The robot's cabinet needs a base that ties its posts together and stands on the drive unit. Origin: centre of the robot's plan, y to the rear; all positions in mm.

From below, four risers of 20 mm diameter with M8 threads: (±120, -100), (±120, 175). From above, threaded post ends: M4 at (±168.8, -126), (±177.8, -58), (±169.3, -183) and (±169.3, -171); M5 at (±175, 150). A moulded sill surrounds it, inside corner radius 72 about (±135, ±170), held by 4.2 mm self-tapping screws at (±110, -202), (±60, 231), (±194, 20). A lidar's round head, 42 mm across at this level, comes up at (0, -180). A cable bundle with a 30 mm grommet passes at (70, 135).

Cabinet and goods weigh about 40 kg. A 150 N push acts sideways 331 mm higher, or toward the rear 614 mm higher. 3,000 a year.

Everything meets this piece at one level, so it can be flat: 4 mm aluminium 5052, laser-cut with all its holes and never folded. A laser needs no die and places the post holes accurately to each other. That alone does not set the door rails' spacing: an M4 screw has 0.25 mm of play each way in its 4.5 mm hole, so two posts can stand 0.5 mm too near or too far apart. A gauge between the posts must set the spacing before their screws are tightened.

The posts stand up to 58 mm outside the risers sideways, so the plate bends there. A corner carries about 100 N of weight, and the rearward push, the worse of the two, adds 150 × 614/275/2 = 167 N. Over a strip 100 mm wide that gives 267 × 58/267 = 58 MPa, well below the alloy's yield.

The outline has corners of radius 71 and leaves the sill 1 mm all round. The lidar's hole is 50 mm across, 4 mm clear of its head. Screw holes are plain clearance holes: 9 mm for the risers, 5.5 for M5, and 4.5 for M4 and the sill's screws.

The model, in OpenSCAD:

```openscad
// Floor plate.

$fn = 192;

CORNER_X = 135;
CORNER_Y = 170;
CLEAR_4 = 4.5;
CLEAR_5 = 5.5;
CLEAR_8 = 9;
FLOOR_T = 4;
LIDAR_Y = -180;
LIDAR_W = 50;
REAR_WAY = [70, 135];
WAY_D = 30;
RISERS = [[-120, -100], [120, -100], [-120, 175], [120, 175]];
FLOOR_R = 71;
FRAME_X = 165;
REAR_POST_Y = 150;
REAR_POST_W = 20;
REAR_POST_X = FRAME_X + REAR_POST_W / 2;
SILL_SCREWS = [[-110, -202], [110, -202], [-60, 231], [60, 231], [-194, 20], [194, 20]];
JAMB_PORT_YS = [-183, -171];
TRACK_Y = -92;
TRACK_STEP = 9;
PORT_S = 34;
PORT_RING = 7.6;

function pair(u, v) = [[-u, v], [u, v]];

LOWER_PORTS = pair(FRAME_X + PORT_RING / 2, TRACK_Y - PORT_S);
UPPER_PORTS = pair(FRAME_X + PORT_RING / 2 + TRACK_STEP, TRACK_Y + PORT_S);
PORTS = concat(LOWER_PORTS, UPPER_PORTS);
JAMB_SCREWS = [for (y = JAMB_PORT_YS) each pair(FRAME_X + 0.5 + PORT_RING / 2, y)];

module discs(points, diameter) {
    for (p = points)
        translate(p) circle(d = diameter);
}

// The robot's plan with that corner radius.
module plan(radius) {
    offset(r = radius)
        square([2 * CORNER_X, 2 * CORNER_Y], center = true);
}

linear_extrude(height = FLOOR_T)
    difference() {
        plan(FLOOR_R);
        discs([[0, LIDAR_Y]], LIDAR_W);
        discs([REAR_WAY], WAY_D);
        discs(RISERS, CLEAR_8);
        discs(pair(REAR_POST_X, REAR_POST_Y), CLEAR_5);
        discs(concat(PORTS, JAMB_SCREWS, SILL_SCREWS), CLEAR_4);
    }
```
